Between the two cabinets of an air shower, 790 mm apart and 1000 mm deep, this part forms the chamber's ceiling and a box for cables, mains among them, so an earth stud with a 14 mm contact flange is welded to its floor inside, at x 60, y 160. From the middle of its underside, the cabinets offer M6 threads at y ±110 and ±330, z 18, and M25 cable bushes at y ±220, z 19; a lamp with a 130 mm square body and 170 mm rim is screwed at x and y ±76; each end face takes M5 press nuts at x −345 and −195, z 29, for a door lock that pulls up to 220 N there, with lock leads at x −270, z 11, and door-switch leads at x −120, y ±485. A lid lies 58.8 mm up on 20 mm wide foam squeezed to 2 mm, screwed at x 0 and ±220, y ±486, while separate angles seat it along the cabinets; 200 a year, wiped with alcohol below.

A single tray does both jobs: its floor is the ceiling, and its upturned sides bolt to the cabinets. I laser cut it from 1.2 mm DC01, fold it and powder coat it for wiping. The earth stud is welded on before coating, and its contact flange is capped meanwhile, so that it stays bare.

The foam sets the height at 58.8 − 2 = 56.8 mm. The end faces turn inward by 25 mm at the top, which gives the 20 mm foam a full seat and takes six Ø3.3 pilots for the lid's screws. The long sides stay plain, since separate angles carry the lid there.

The eight side holes are Ø8 for M6 bolts, so the tray can shift a little to suit the cabinets. Cable ways are Ø26.5, so that they don't stop it sooner: the bolts leave 1 mm each way, but with Ø25.5 ways an M25 bush, which also passes a Ø25.5 hole in the cabinet, would leave only 0.25 + 0.25 = 0.5 mm. Ø26.5 gives 0.75 + 0.25 = 1 mm, and the bushes' 29 mm rims still cover the ways. The model below lacks the earth stud. The lamp opening is 134 mm square, 2 mm clear of the body all round and well covered by the rim. Holes of Ø6.4 in the end faces take the press nuts, and Ø8 holes pass the leads in grommets.

CAD program (build123d, mm):

```python
"""Roof pan."""

import math
from build123d import *

WIDTH, DEPTH, HEIGHT = 1590, 1000, 2100
CABINET_W = 400
PASSAGE = WIDTH - 2 * CABINET_W
CEILING = 2040
T = 1.2
FLANGE = 25
CORNER_GAP = 0.2
CORNER_R = 2  # of cut outlines and windows
TAPPING_PILOT = 3.3
CLINCH_HOLE = {5: 6.4, 6: 8.7}
ROOF_HOLE = 8
LID_TAPE_GAP = 2
ROOF_H = HEIGHT - CEILING - T - LID_TAPE_GAP
ROOF_BOLT_Y, ROOF_BOLT_Z = (-330, -110, 110, 330), 2058
LEAD_HOLE = 8
WAY_Y, WAY_Z, WAY_HOLE = 220, 2059, 26.5  # mains cross the roof behind the lamp, 24 V before it; 1 mm wider than the cabinets' holes, so that the tray can shift
LID_SCREW_INSET = 14
LID_SCREW_X, LID_SCREW_Y = (-220, 0, 220), (-450, -225, 0, 225, 450)
LID_SCREWS = [*[(s * (PASSAGE / 2 - LID_SCREW_INSET), y) for s in (-1, 1) for y in LID_SCREW_Y], *[(x, s * (DEPTH / 2 - LID_SCREW_INSET)) for s in (-1, 1) for x in LID_SCREW_X]]
LIGHT_W = 170
LIGHT_CUT = 134
LIGHT_SCREWS = [(a * (LIGHT_W + LIGHT_CUT) / 4, b * (LIGHT_W + LIGHT_CUT) / 4) for a in (-1, 1) for b in (-1, 1)]
SHELL_R = 3
LEAF_D = 30
REED_X = -120
LOCK_X = -270
LOCK_SCREW_X = 75
LOCK_SCREW_Z = 2069
LOCK_LEAD_Z = 2051
UP = (Align.CENTER, Align.CENTER, Align.MIN)


def strip(path, t, radii=()):
    """Section of folded sheet. The path runs along one face, with the metal on its left; radii: inside, bend by bend."""
    points = [Vector(*p) for p in path]
    ways = [(b - a).normalized() for a, b in zip(points, points[1:])]
    lefts = [Vector(-w.Y, w.X) for w in ways]
    with BuildSketch(mode=Mode.PRIVATE) as section:
        with BuildLine():
            for depth in (0, t):
                here = points[0] + lefts[0] * depth
                for k, (a, b) in enumerate(zip(ways, ways[1:])):
                    turn = math.atan2(a.cross(b).Z, a.dot(b))
                    setback = ((radii[k] if radii else t) + t * (turn > 0)) * math.tan(abs(turn) / 2)
                    start = points[k + 1] - a * setback + lefts[k] * depth
                    Line(here, start)
                    here = points[k + 1] + b * setback + lefts[k + 1] * depth
                    TangentArc(start, here, tangent=a)
                Line(here, points[-1] + lefts[-1] * depth)
            Line(points[0], points[0] + lefts[0] * t)
            Line(points[-1], points[-1] + lefts[-1] * t)
        make_face()
    return section.sketch


def pan(length, width, height, t, lips=(0, 0), gap=CORNER_GAP, r=0):
    """A tray on z = 0 with four flanges folded up and relieved corners; lips: returns on the flanges across x and across y; r: inside radius, if not one thickness."""
    radii, bend = [r or t] * 2, (r or t) + t
    with BuildPart(mode=Mode.PRIVATE) as tray:
        for plane, across, along, lip in ((Plane.XZ, length / 2, width / 2, lips[0]), (Plane.YZ, width / 2, length / 2, lips[1])):
            wall_top, run = height - bend * bool(lip), along - t - gap
            extrude(plane * strip([(-across, wall_top), (-across, 0), (across, 0), (across, wall_top)], t, radii), amount=along - bend, both=True)
            with BuildSketch(plane):  # the flanges run on into the corners
                with Locations(*[(s * (across - t / 2), (wall_top + bend) / 2) for s in (1, -1)]):
                    Rectangle(t, wall_top - bend)
            extrude(amount=run, both=True)
            if lip and plane == Plane.XZ:  # these returns stop short, for the punch of the last bends; beside them the flange rises to its full height
                tab = height + lip - 2 * t
                with Locations((0, 0, wall_top)):
                    with GridLocations(length - t, 2 * run - tab, 2, 2):
                        Box(t, tab, bend, align=UP)
                run -= tab + t
            if lip:
                for path in ([(across, height / 2), (across, height), (across - lip, height)], [(lip - across, height), (-across, height), (-across, height / 2)]):
                    extrude(plane * strip(path, t, radii), amount=run, both=True)
    return tray.part


def holes(plane, places, d, reach):
    """Cuts round holes through whatever lies within reach of the plane."""
    with BuildSketch(plane, mode=Mode.PRIVATE) as circles:
        with Locations(*places):
            Circle(d / 2)
    extrude(circles.sketch, amount=reach, both=True, mode=Mode.SUBTRACT)


with BuildPart() as roof:
    add(pan(PASSAGE, DEPTH, ROOF_H, T, (0, FLANGE), r=SHELL_R))
    with BuildSketch():
        RectangleRounded(LIGHT_CUT, LIGHT_CUT, CORNER_R)
    extrude(amount=T, mode=Mode.SUBTRACT)
    holes(Plane.XY, LIGHT_SCREWS, TAPPING_PILOT, T)
    holes(Plane.XY, [(REED_X, s * (DEPTH - LEAF_D) / 2) for s in (-1, 1)], LEAD_HOLE, T)
    holes(Plane.XY.offset(ROOF_H), LID_SCREWS, TAPPING_PILOT, T)
    holes(Plane.YZ, [(y, ROOF_BOLT_Z - CEILING) for y in ROOF_BOLT_Y], ROOF_HOLE, PASSAGE)
    holes(Plane.YZ, [(s * WAY_Y, WAY_Z - CEILING) for s in (-1, 1)], WAY_HOLE, PASSAGE)
    holes(Plane.XZ, [(LOCK_X + s * LOCK_SCREW_X, LOCK_SCREW_Z - CEILING) for s in (-1, 1)], CLINCH_HOLE[5], DEPTH)
    holes(Plane.XZ, [(LOCK_X, LOCK_LEAD_Z - CEILING)], LEAD_HOLE, DEPTH)

result = roof.part
```
